Design the hinge lug for a small drop-down coin door. One sits at each side of the door, welded to the back of the front panel. When open, the door must stop level so that it can be worked on.

Use the hinge axis as datum. The panel's inner face is 7 mm in front of it. The pin is 4 mm in diameter. The door's side flange runs past the lug with a 1 mm gap.

At 90 degrees open, the lowest part of the door has swung inside. It reaches 22 mm behind the axis, with its flange edge 6.8 mm above the axis. That edge is what has to be stopped.

Door and coin mechanism together weigh about 0.5 kg, centred some 50 mm from the axis. We need 2,400 lugs a year, for left and right sides.

I let one flat plate carry both the pivot and the stop, so their distance is set by the laser and not by welding. It is 2 mm DC01 with no bends. With its post pressed in from the other face, the same plate serves the other side.

The pin hole is 4.3 mm. A second hole, 4.2 mm, takes a pressed-in post that stands in the path of the door's flange. Its centre is 8.9 mm above the axis: 6.8 mm to the flange edge plus the post's 2.1 mm radius. It sits 18 mm behind the axis, close to the end of the flange, for the longest lever.

The load there is small: 4.9 N × 50 / 18 = 14 N, shared by two lugs. The plate reaches 7 mm forward to meet the panel, and that 24 mm edge is welded.

The model, in CadQuery:

```python
"""Coin lug. The tail of the coin door's flange swings up against a post in it, and the open door stays level.

The origin lies on the hinge axis, in one face of the plate: x points up, y forward to the panel, and z along the axis.
"""

import cadquery as cq

T = 1.2  # cabinet sheet
LUG_T = 2.0  # the lug's plate
STANDOFF_D = 4.2
DOOR_DEPTH = 16
PIN_HOLE = 4.3
LUG_W = 18
LUG_HOLE = 9
COIN_FLANGE, COIN_STOP_REACH = DOOR_DEPTH - 1, 18

COIN_PIN_DEPTH = T + DOOR_DEPTH - LUG_HOLE
COIN_STOP = (COIN_FLANGE - COIN_PIN_DEPTH + STANDOFF_D / 2, -COIN_STOP_REACH)

x0, x1 = -LUG_W / 2, COIN_STOP[0] + 6
y0, y1 = COIN_STOP[1] - 7, DOOR_DEPTH - LUG_HOLE

result = (
    cq.Workplane("XY", origin=(x0, y0, 0))
    .box(x1 - x0, y1 - y0, LUG_T, centered=False)
    .faces(">Z")
    .workplane(origin=(0, 0, 0))
    .hole(PIN_HOLE)
    .moveTo(*COIN_STOP)
    .hole(STANDOFF_D)
)
```
